- Handhold at the end of a tube bender's loose lever.
- Datum: the free end of the lever, a painted steel tube of 32 mm outside and 25 mm inside diameter.
- The hand pulls square to the tube, usually 130 to 160 N and up to about 590 N in the heaviest job.
- It must not slide off or twist in use, and goes on without glue.
- The tube's sawn end must be covered.
- It may stand out no more than 20 mm past the tube's end. Along the tube there are 250 mm free.
- Oily, damp hands; the lever is often dropped on the bench.
- 3,000 a year.

Soft TPE gives hold to an oily hand and can be stretched over the tube, so no glue or fastening is needed. The bore is 31 mm on a 32 mm tube, and that 1 mm of stretch grips all round.

The length of 93 mm suits one hand. Seven swellings, 11.5 mm apart, rise from waists of 34.6 mm to crests of 37 mm and give the fingers something to bear on along the tube. A rounded collar, 7 mm long, finishes the open end. The wall is mostly between 1.8 and 3 mm, thin enough to stretch and fairly even for moulding.

The outer end is closed by a 2.5 mm floor, which covers the sawn edge and stops the grip at the right place when it is pushed on.

I injection-mould it. The mould parts along the length, because the waists would lock in one that opened endways, and the core draws out of the open end.

The model, in OpenSCAD:

```openscad
// Grip. Z = 0 is its open end, and Z runs outwards along the tube, whose free end lies at Z = 90.5.

$fn = 96;

EXT_D = 32;
GRIP_D = 37;
GRIP_WAIST_D = 34.6;
GRIP_L = 93;
GRIP_COLLAR_L = 7;
GRIP_PITCH = 11.5;
GRIP_SWELLS = 7;
GRIP_END = 2.5;
GRIP_STRETCH = 1;

crest = GRIP_D / 2;
waist = GRIP_WAIST_D / 2;
bore = (EXT_D - GRIP_STRETCH) / 2;
waists = [for (k = [0 : GRIP_SWELLS]) GRIP_COLLAR_L + k * GRIP_PITCH];

// Centre of the circle through three points
function arc_centre(a, b, c) =
    let (p = b - a, q = c - a, d = 2 * (p.x * q.y - p.y * q.x))
    a + [q.y * (p * p) - p.y * (q * q), p.x * (q * q) - q.x * (p * p)] / d;

// Points of an outward bulging arc from a through b to c, without a itself
function arc(a, b, c, steps = 24) =
    let (
        m = arc_centre(a, b, c),
        r = norm(a - m),
        from = atan2(a.y - m.y, a.x - m.x),
        to = atan2(c.y - m.y, c.x - m.x)
    )
    [
        for (i = [1 : steps - 1])
            let (t = from + (to - from) * i / steps)
            m + r * [cos(t), sin(t)],
        c
    ];

profile = [
    [waist - 0.5, 0],
    each arc([waist - 0.5, 0], [crest, GRIP_COLLAR_L / 2], [waist, waists[0]]),
    for (k = [0 : GRIP_SWELLS - 1])
        let (z = waists[k])
        each arc([waist, z], [crest, z + GRIP_PITCH / 2], [waist, waists[k + 1]]),
    each arc([waist, waists[GRIP_SWELLS]], [crest - 0.5, waists[GRIP_SWELLS] + 2], [waist - 1, GRIP_L]),
    [0, GRIP_L],
    [0, GRIP_L - GRIP_END],
    [bore, GRIP_L - GRIP_END],
    [bore, 0]
];

rotate_extrude()
    polygon(profile);
```
